- Carries motors, board and battery of a 35 g toy quadcopter. Datum: floor under rotor centre; x forward, y left, z up; mm.
- Motors: 6×15 cans, tops z 19.8, at (±46,0) and (0,±38). Two 0.6 leads each, hidden to the hub.
- Upper half: meets at z 16.8, hub 38.6×22.8. Its 8.3 motor caps have side barbs 1.8 wide, 0.45 proud, tops z 18.1. A tongue under its left wall, x −16.5 to −11.1, reaches down to z 15. Screws 1.4 at ±(15.5,13.4).
- Board: 36.2×20.2, ears 15.6 across to x −26.2 with a notch 7 wide between them aft of x −21, underside z 15, 1.4 holes at ±(16,8.2). Connector below: 5.2×6.5, front x 18.1. Lamps shine down at (15.5,±5.8); aerial's joint at (9.4,−8.1); push switch on top at (3,0).
- Pack: x −25.8 to 11, width 17.8, top z 13.15. Tabs 3.5 long at x −8 and 5.5, undersides z 12.2, reaching y ±10.1. Left catch: same reach, rear face x −23.5. Rib 11×0.9 at (−5,5.5), 1.1 high. Socket 5 wide, z 9.6 to 12.2, reaches x 16.55 into the board's connector. Leaves by hand, 6 aft, then down.
- Foam stands 2 outside the left wall.
- Tools open in one line; 1 m falls; 100,000 yearly.

Everything hangs on this piece, so I make it one ABS moulding with walls of about 1 mm. Each cup holds its can between crush ribs on 5.8 mm, and four ledges at z 4.8 set its height. A hollow gusset takes the leads up into the arm, where pairs of teeth nip them and key into the upper half. Slotted lugs on the cups spring over the barbs.

The pack's tabs rest on lips along the hub's sides. Windows in the tray above the lips let the mould form them without a side action. End stops limit the slide to 6 mm, and a slot takes the pack's rib.

The left wall runs on as a spring arm 16.8 mm long and 1 mm thick. Its hook bites 0.7 mm behind the catch, raked 8° so that a pull draws it tighter. The foam ends its swing at 2 mm. A pocket round the connector takes the plugging force off the board's solder joints.

The model, in build123d:

```python
"""Lower frame."""

from functools import cache
from math import copysign, radians, tan
from build123d import *

LONG_ARM = 46  # nose and tail rotor from the middle
SHORT_ARM = 38  # wing rotors
WALL = 1
RIB = 0.95
DRAFT = 1
POD_DRAFT = 0.6
PLAY = 0.15
LEAD_IN = 0.3
SPLIT = 16.8  # where upper and lower frame meet
HUB = (38.6, 22.8)
HUB_R = 2.5
ROOF_TOP = 21.6
TRAY_UNDER = 13.4
TRAY_WINDOWS = [(-13, -1.8, 9, 9.4), (-3, -1.8, 8, 9.4), (7.6, 0, 5.4, 12)]  # x, y, length, width; each is shorter than the pack's key
ARM_W = 3.6
ARM_UNDER = 15
CHANNEL_W = ARM_W - 2 * WALL
ARM_KEYS = (10.5, 15, 19.5)  # from the motor: pairs of teeth on the lower half take the shear between the halves and nip the leads
ARM_KEY = (2, 2.6, 0.8)  # length, width over the pair, and height above the split
LEAD_NIP = 0.05
SHOULDER = (3, 5.5)  # raised root of the upper half's arms: its flat and its whole length from the hub; the rib under the lower arm's root runs 1 further
POD_D = 8.3
POD_TOP = 21
POD_UNDER = 2
CUP_EDGE_R = 1.4
CUP_WINDOW_W = 2.2
CUP_WINDOW_TOP = 10
CUP_FLOOR_HOLE_D = 2  # for a pin that backs the brush plate or pushes the motor out
GUSSET = [(3.4, POD_UNDER), (5.2, 4), (5.7, 11), (8.6, ARM_UNDER)]  # distance from the motor's axis, height
LUG_W = 4.3
LUG_ROOT = 11.5
LUG_FOOT = 13.5
LUG_TOP = 19.3
LUG_R = 1.2
LUG_SLOT_W = 1.1
LUG_SLOT_ANGLE = 40  # from the middle of the lug
BARB_W = 1.8
BARB_TOP = 18.1
SHELF_END = -27.3  # the tray's shelf under the ears of the board
SHELF_TOP = 15.5
SCREW_HOLE_D = 1.6
BOSS_D = 3.2
FRAME_SCREWS = [(15.5, 13.4), (-15.5, -13.4)]
FRAME_EAR_D = 4.2
MOTOR_D = 6
MOTOR_L = 15
CAP_CEILING = POD_TOP - WALL
MOTOR_FACE = CAP_CEILING - 0.2
MOTOR_GRIP = 0.2  # on the diameter, at the foot of the cup's crush ribs
CRUSH_RIB_W = 0.5
LEAD_D = 0.6
BOARD_Z = 15
BOARD_NOTCH = (-21, 7)  # its front end and its width
BOARD_RELIEF = 0.4  # chamfer on both ends of the hub's rear wall, clear of the rounded roots of the board's ears
BOARD_RESTS_X = (-9.5, 6.5)  # the front pair stands behind the aerial's solder joint
BOARD_PEGS = [(-16, -8.2), (16, 8.2)]
PEG_D = 1.2
LAMPS = [(15.5, 5.8), (15.5, -5.8)]  # headlights that shine down through the tray
LAMP_WINDOW_D = 3
SWITCH_AT = (3, 0)
HEADER_FRONT = 18.1
HEADER = (5.2, 6.5, 4.1)  # the shroud round its poles
HEADER_PLAY = 0.1  # in the tray's pocket
POCKET_UNDER = 9.6
LID_T = 0.95
PACK_X = (-25.8, 11)
PACK_W = 17.8
PACK_PLAY = 0.25  # over the pack and on each side of it
PACK_LEAD_IN = 0.5
PACK_TOP = TRAY_UNDER - PACK_PLAY
PACK_SEAM = PACK_TOP - LID_T
PACK_TRAVEL = 6
PACK_SOCKET = (7.9, 5, 2.6)  # it stands on the cell's protection board, with its tails soldered through it
TABS_X = (-8, 5.5)
TAB = (3.5, 1.2)
PACK_KEY_AT = (-5, 5.5)  # an off-centre rib on the lid runs in a slot of the tray; turned round, the pack can't rise to the lips
PACK_KEY = (11, 0.9, 1.1)
CATCH_X = -23.5  # the rear face of the lid's catch
CATCH_L = 2
LATCH_ROOT = -10.5
LATCH_BITE = 0.7
LATCH_RAKE = 8  # degrees
LATCH_TAB = (4.3, 2.8)  # length and depth of its finger tab
AERIAL_AT = (9.4, -8.1)
AERIAL_WINDOW_D = 2.2  # in the tray, for its solder joint and clipped end
ROTORS = {"nose": (LONG_ARM, 0, 180), "right": (0, -SHORT_ARM, 90), "tail": (-LONG_ARM, 0, 0), "left": (0, SHORT_ARM, -90)}  # x, y, heading to the hub
PODS = {name: Location((x, y, 0), (0, 0, heading)) for name, (x, y, heading) in ROTORS.items()}
ARM_REACH = {name: LONG_ARM - HUB[0] / 2 if x else SHORT_ARM - HUB[1] / 2 for name, (x, y, heading) in ROTORS.items()}  # from the motor to the hub's wall
LOWER_REACH = ARM_REACH | {"tail": LONG_ARM + SHELF_END}
TRAY_FLOOR = TRAY_UNDER + WALL
LID_EDGE = PACK_W / 2 + TAB[1]
SKIRT_UNDER = PACK_SEAM - WALL
LIP_Y = PACK_W / 2 + PACK_PLAY
UP = (Align.CENTER, Align.CENTER, Align.MIN)


def slope(degrees):
    return tan(radians(degrees))


def level(z):
    return Plane.XY.offset(z)


def both_sides(points):
    """An outline from the points of its left half."""
    return [*points, *[(x, -y) for x, y in reversed(points) if y]]


def drafted(plan, z0, z1, angle):
    """The plan, true at height z0, drawn to z1; a positive angle narrows it on the way."""
    prisms = []
    for face in plan.faces():
        with BuildPart() as prism:
            extrude(level(z0) * face, amount=z1 - z0, dir=(0, 0, 1))
            draft(prism.faces().filter_by(Plane.XY, reverse=True), level(z0), angle if z1 > z0 else -angle)
        prisms += prism.solids()
    return Part(prisms)


def hub_plan(inset=0):
    with BuildSketch() as plan:
        RectangleRounded(HUB[0] - 2 * inset, HUB[1] - 2 * inset, HUB_R - inset)
    return plan.sketch


def arm_keys():
    """The teeth in a lower arm, chamfered to find their pockets and to let the leads in."""
    length, width, height = ARM_KEY
    gap, floor = 2 * LEAD_D - LEAD_NIP, ARM_UNDER + WALL
    with BuildPart() as keys:
        with BuildSketch(level(floor)):
            with Locations(*[(x, 0) for x in ARM_KEYS]):
                Rectangle(length, width)
                Rectangle(length, gap, mode=Mode.SUBTRACT)
        extrude(amount=SPLIT + height - floor)
        chamfer(keys.edges().group_by(Axis.Z)[-1], LEAD_IN * 2 / 3)
    return keys.part


def frame_ears(width, neck):
    """Ears on the hub's sides for the screws between the two frames."""
    with BuildSketch() as ears:
        for x, y in FRAME_SCREWS:
            with Locations((x, y)):
                Circle(width / 2)
            with Locations((x, (y + copysign(HUB[1] / 2 - WALL / 2, y)) / 2)):
                Rectangle(neck, abs(y) - HUB[1] / 2 + WALL / 2)
    return ears.sketch


def gusset_room(inset, reach):
    """Arm and gusset of the lower frame, or with an inset the hollow in them."""
    half, lean = ARM_W / 2 - inset, slope(POD_DRAFT) * SPLIT
    with BuildPart() as room:
        with BuildSketch(Plane.XZ):
            Polygon((-POD_D, POD_UNDER), *GUSSET, (LONG_ARM, ARM_UNDER), (LONG_ARM, ROOF_TOP), (-POD_D, ROOF_TOP), align=None)
            if inset:
                offset(amount=-inset, kind=Kind.INTERSECTION)
        extrude(amount=ARM_W, both=True)
        with BuildSketch(Plane.YZ):
            Polygon((half - lean, 0), (half, SPLIT), (-half, SPLIT), (lean - half, 0), align=None)
        extrude(amount=reach, mode=Mode.INTERSECT)
    return room.part


def cup_bore():
    """Drafted, with four crush ribs that grip the can and four ledges that it stands on."""
    r, lean = MOTOR_D / 2, slope(POD_DRAFT)
    floor, seat, crest = POD_UNDER + WALL, MOTOR_FACE - MOTOR_L, (MOTOR_D - MOTOR_GRIP) / 2
    with BuildPart() as rib:
        with BuildSketch(Plane.XZ):
            Polygon((crest, floor), (r + LEAD_IN, floor), (r + LEAD_IN, LUG_ROOT), (r + PLAY, LUG_ROOT), (crest + lean * (LUG_ROOT - WALL - seat), LUG_ROOT - WALL), (crest, seat), align=None)
        extrude(amount=CRUSH_RIB_W / 2, both=True)
    with BuildPart() as bore:
        with BuildSketch(Plane.XZ):
            Polygon((0, floor), (r + lean * (floor - seat), floor), (r + lean * (SPLIT - seat), SPLIT), (0, SPLIT), align=None)
        revolve(axis=Axis.Z)
        with BuildSketch(mode=Mode.PRIVATE) as ledges:
            with PolarLocations(r, 4, 45):
                Rectangle(2 * RIB, WALL)
        add(drafted(ledges.sketch, seat, floor, -DRAFT), mode=Mode.SUBTRACT)
        with PolarLocations(0, 4, 45):
            add(rib.part, mode=Mode.SUBTRACT)
    return bore.part


def cup_windows():
    with BuildSketch() as windows:
        with PolarLocations(POD_D / 2, 3, 90, 270):
            Rectangle(POD_D - MOTOR_D + WALL, CUP_WINDOW_W)
    return drafted(windows.sketch, CUP_WINDOW_TOP, 0, -DRAFT)


def lug_slots():
    """They free a tongue of the cup's wall under each lug."""
    with BuildSketch() as slots:
        for side in (1, -1):
            with PolarLocations((POD_D - WALL) / 2, 2, 90 + side * LUG_SLOT_ANGLE):
                Rectangle(2 * WALL, LUG_SLOT_W)
    return drafted(slots.sketch, SPLIT, LUG_ROOT, POD_DRAFT)


def lug_eyes():
    with BuildSketch() as eyes:
        Rectangle(BARB_W + 2 * PLAY, 2 * POD_D)
    return drafted(eyes.sketch, BARB_TOP + PLAY, LUG_ROOT, -DRAFT)


@cache
def lower_arm(reach):
    """An arm with its gusset, motor cup and two snap lugs, about the motor's axis; +X points to the hub."""
    r = POD_D / 2
    inner = r + PLAY / 3
    with BuildPart() as lug:
        with BuildSketch(Plane.YZ):
            Polygon((r - WALL, LUG_FOOT - WALL), (inner + RIB, LUG_FOOT + WALL), (inner + RIB + PLAY / 3, SPLIT), (inner + RIB, LUG_TOP), (inner, LUG_TOP), (inner, SPLIT), (r - WALL, SPLIT), align=None)
        extrude(amount=LUG_W, both=True)
        with BuildSketch(Plane.XZ) as outline:
            with Locations((0, SPLIT)):
                Trapezoid(LUG_W, LUG_TOP - SPLIT, 90 - DRAFT, align=(Align.CENTER, Align.MIN))
                Trapezoid(LUG_W, SPLIT - LUG_ROOT, 90 - DRAFT, rotation=180, align=(Align.CENTER, Align.MIN))
            fillet(outline.vertices().group_by(Axis.Y)[-1], LUG_R)
        extrude(amount=POD_D, both=True, mode=Mode.INTERSECT)
        add(lug_eyes(), mode=Mode.SUBTRACT)
    with BuildPart() as arm:
        with BuildSketch(level(SPLIT)):
            Circle(r)
        extrude(amount=POD_UNDER - SPLIT, taper=POD_DRAFT)
        fillet(arm.faces().sort_by(Axis.Z)[0].edges(), CUP_EDGE_R)
        add(gusset_room(0, reach + WALL / 2))
        with BuildSketch(Plane.XZ):  # rib under the root
            Polygon((reach - SHOULDER[1] - WALL, ARM_UNDER), (reach, TRAY_UNDER), (reach + WALL / 2, TRAY_UNDER), (reach + WALL / 2, ARM_UNDER), align=None)
        extrude(amount=CHANNEL_W / 2, both=True)
        add(lug.part)
        mirror(lug.part, about=Plane.XZ)
        for room in (cup_bore(), cup_windows(), lug_slots()):
            add(room, mode=Mode.SUBTRACT)
        Cylinder(CUP_FLOOR_HOLE_D / 2, SPLIT, align=UP, mode=Mode.SUBTRACT)
    return arm.part


def lip_windows():
    """Windows in the tray over the lips that carry the pack."""
    with BuildSketch() as windows:
        with Locations(*[(x, side * (LIP_Y + HUB[1] / 2 - WALL) / 2) for x in TABS_X for side in (1, -1)]):
            Rectangle(TAB[0], HUB[1] / 2 - WALL - LIP_Y)
    return windows.sketch


def latch_gap():
    """Where the hub's left wall and floor make way for the latch."""
    with BuildSketch() as gap:
        with Locations((LATCH_ROOT, LIP_Y)):
            Rectangle(LATCH_ROOT - SHELF_END, HUB[1] / 2 - LIP_Y + PLAY, align=(Align.MAX, Align.MIN))
    return gap.sketch


def latch():
    """The left wall runs on as a spring arm. Its hook drops behind the lid's catch with a raked, self-holding face; its tab is pushed outward to free the pack."""
    inner, tip = HUB[1] / 2 - WALL, LID_EDGE - LATCH_BITE
    face = CATCH_X - PLAY
    with BuildSketch() as tab:
        with Locations((SHELF_END, inner)):
            Rectangle(LATCH_TAB[0], WALL, align=(Align.MIN, Align.MIN))
    with BuildPart() as arm:
        with Locations((LATCH_ROOT, inner, SKIRT_UNDER)):
            Box(LATCH_ROOT - SHELF_END, WALL, TRAY_FLOOR - SKIRT_UNDER, align=(Align.MAX, Align.MIN, Align.MIN))
        add(drafted(tab.sketch, SKIRT_UNDER, SKIRT_UNDER - LATCH_TAB[1], DRAFT))
        with BuildSketch(level(SKIRT_UNDER)):  # hook
            Polygon((face, tip), (face - (inner - tip) * slope(LATCH_RAKE), inner), (face - CATCH_L, inner), (face - CATCH_L / 4, tip), align=None)
        extrude(amount=PACK_TOP - SKIRT_UNDER, dir=(0, 0, 1))
    return arm.part


def header_room(grow=0):
    with BuildSketch() as room:
        with Locations((HEADER_FRONT - HEADER[0] / 2, 0)):
            Rectangle(HEADER[0] + HEADER_PLAY + 2 * grow, HEADER[1] + HEADER_PLAY + 2 * grow)
    return room.sketch


def flare(plan, z, depth):
    """A 45 degree lead-in round the plan: widest at z, and run out after depth."""
    return drafted(plan, z + depth, z, -45)


def pack_mouth():
    """The lead-in under skirt, lips and stops, where the pack is offered up."""
    inner = HUB[1] / 2 - WALL - PLAY / 2
    with BuildSketch() as body:
        with Locations((PACK_X[1] - WALL, 0)):
            Rectangle(LONG_ARM, 2 * LIP_Y, align=(Align.MAX, Align.CENTER))
    with BuildSketch() as tabs:
        with Locations(*[(x - TAB[0] / 2, 0) for x in TABS_X]):
            Rectangle(PACK_TRAVEL, 2 * inner, align=(Align.MAX, Align.CENTER))
    with BuildPart() as mouth:
        add([flare(plan.sketch, SKIRT_UNDER, PACK_LEAD_IN) for plan in (body, tabs)])
    return mouth.part


shelf, lip_top = HUB[0] / 2 - HUB_R, SKIRT_UNDER + WALL
with BuildPart() as room:  # for the board, and down to the lips
    extrude(level(TRAY_FLOOR) * hub_plan(), amount=SPLIT - TRAY_FLOOR)
    extrude(level(lip_top) * lip_windows(), amount=TRAY_FLOOR - lip_top)
    add(drafted(hub_plan(WALL), SPLIT, lip_top, POD_DRAFT), mode=Mode.INTERSECT)
with BuildPart() as frame:
    with BuildSketch(level(SPLIT)):
        add(hub_plan())
    extrude(amount=SKIRT_UNDER - SPLIT, taper=POD_DRAFT)
    with Locations((-shelf, 0, TRAY_UNDER)):
        Box(-SHELF_END - shelf, PACK_W, SHELF_TOP - TRAY_UNDER, align=(Align.MAX, Align.CENTER, Align.MIN))
        Box(-SHELF_END - shelf, HUB[1] / 2 - PLAY, WALL, align=(Align.MAX, Align.MAX, Align.MIN))  # flank that answers the latch on the right
    with BuildSketch(level(TRAY_FLOOR)):  # room for the board's ears
        Rectangle(-SHELF_END - RIB, PACK_W - 2 * RIB, align=(Align.MAX, Align.CENTER))
        with Locations(*both_sides([(WALL + BOARD_RELIEF - HUB[0] / 2, PACK_W / 2 - RIB)])):
            RegularPolygon(2 * BOARD_RELIEF, 4)
    extrude(amount=SPLIT, mode=Mode.SUBTRACT)
    with BuildSketch(level(TRAY_UNDER)):  # room for the pack: the skirts end at its front stops
        add(hub_plan(WALL + PLAY / 2))
        with Locations((TABS_X[1] + TAB[0] / 2 + WALL, 0)):
            Rectangle(*HUB, align=(Align.MIN, Align.CENTER))
        Rectangle(LONG_ARM, 2 * LIP_Y, align=(Align.MAX, Align.CENTER))
    extrude(amount=-SPLIT, mode=Mode.SUBTRACT)
    extrude(level(SKIRT_UNDER) * lip_windows(), amount=WALL)
    add(room.part, mode=Mode.SUBTRACT)
    with BuildSketch(Plane.XZ):  # lead-ins at the rear ends of the lips
        for x in TABS_X:
            rear = x - TAB[0] / 2
            Polygon((rear, lip_top - LEAD_IN), (rear + 2 * LEAD_IN, lip_top), (rear, lip_top), align=None)
    extrude(amount=HUB[1] / 2 - WALL - PLAY / 2, both=True, mode=Mode.SUBTRACT)
    with BuildSketch(level(SKIRT_UNDER)):  # stops for the pack's tabs, at both ends of its travel
        stops = [x + (TAB[0] + WALL) / 2 for x in TABS_X] + [TABS_X[1] - PACK_TRAVEL - (TAB[0] + WALL) / 2]
        with Locations(*[(x, side * (LIP_Y + HUB[1] / 2 - WALL) / 2) for x in stops for side in (1, -1)]):
            Rectangle(WALL, HUB[1] / 2 - WALL - LIP_Y)
    extrude(amount=TRAY_UNDER - SKIRT_UNDER)
    extrude(latch_gap(), amount=SPLIT, mode=Mode.SUBTRACT)
    add(latch())
    add(pack_mouth(), mode=Mode.SUBTRACT)
    add(drafted(header_room(RIB), TRAY_UNDER, POCKET_UNDER, POD_DRAFT))  # a pocket takes the forces of plugging off the header's joints
    add(drafted(header_room(), POCKET_UNDER, TRAY_FLOOR, -POD_DRAFT), mode=Mode.SUBTRACT)
    add(flare(header_room(), TRAY_FLOOR, -PLAY), mode=Mode.SUBTRACT)
    with BuildSketch(mode=Mode.PRIVATE) as gate:  # the socket's nose comes in here
        with Locations((HEADER_FRONT - HEADER[0], 0)):
            Rectangle(4 * WALL, PACK_SOCKET[1] + 2 * PACK_PLAY)
    add(drafted(gate.sketch, TRAY_UNDER, POCKET_UNDER, -POD_DRAFT), mode=Mode.SUBTRACT)
    with Locations((SHELF_END, 0, TRAY_UNDER)):  # the tail arm's root
        Box(BOARD_NOTCH[0] - SHELF_END - PLAY, ARM_W, SPLIT - TRAY_UNDER, align=(Align.MIN, Align.CENTER, Align.MIN))
    with BuildSketch(level(SPLIT)):
        add(frame_ears(FRAME_EAR_D, BOSS_D))
    extrude(amount=-WALL)
    with Locations(*[(x, y, SPLIT) for x, y in FRAME_SCREWS]):
        Hole(SCREW_HOLE_D / 2, 2 * WALL)
    with BuildSketch(level(TRAY_FLOOR)):  # pads and pegs for the board
        with Locations(*both_sides([(x, PACK_W / 2 - RIB) for x in BOARD_RESTS_X]), SWITCH_AT, *BOARD_PEGS):
            Circle(RIB)
    extrude(amount=BOARD_Z - TRAY_FLOOR)
    with BuildSketch(level(BOARD_Z)):
        with Locations(*BOARD_PEGS):
            Circle(PEG_D / 2)
    extrude(amount=SPLIT - BOARD_Z, taper=3 * DRAFT)
    with BuildSketch(level(TRAY_UNDER)):  # windows for lightness, lamps and the aerial's joint, and the slot for the pack's key
        for x, y, length, width in TRAY_WINDOWS:
            with Locations((x, y)):
                RectangleRounded(length, width, HUB_R / 2)
        with Locations(*LAMPS):
            Circle(LAMP_WINDOW_D / 2)
        with Locations(AERIAL_AT):
            Circle(AERIAL_WINDOW_D / 2)
        with Locations((PACK_KEY_AT[0] - PACK_TRAVEL / 2, PACK_KEY_AT[1])):
            RectangleRounded(PACK_KEY[0] + PACK_TRAVEL + WALL, PACK_KEY[1] + WALL, WALL / 2)
    extrude(amount=WALL, mode=Mode.SUBTRACT)
    add([pod * lower_arm(LOWER_REACH[name]) for name, pod in PODS.items()])
    add([pod * gusset_room(WALL, ARM_REACH[name] + 2 * WALL) for name, pod in PODS.items()], mode=Mode.SUBTRACT)
    add([pod * arm_keys() for pod in PODS.values()])

result = frame.part
```
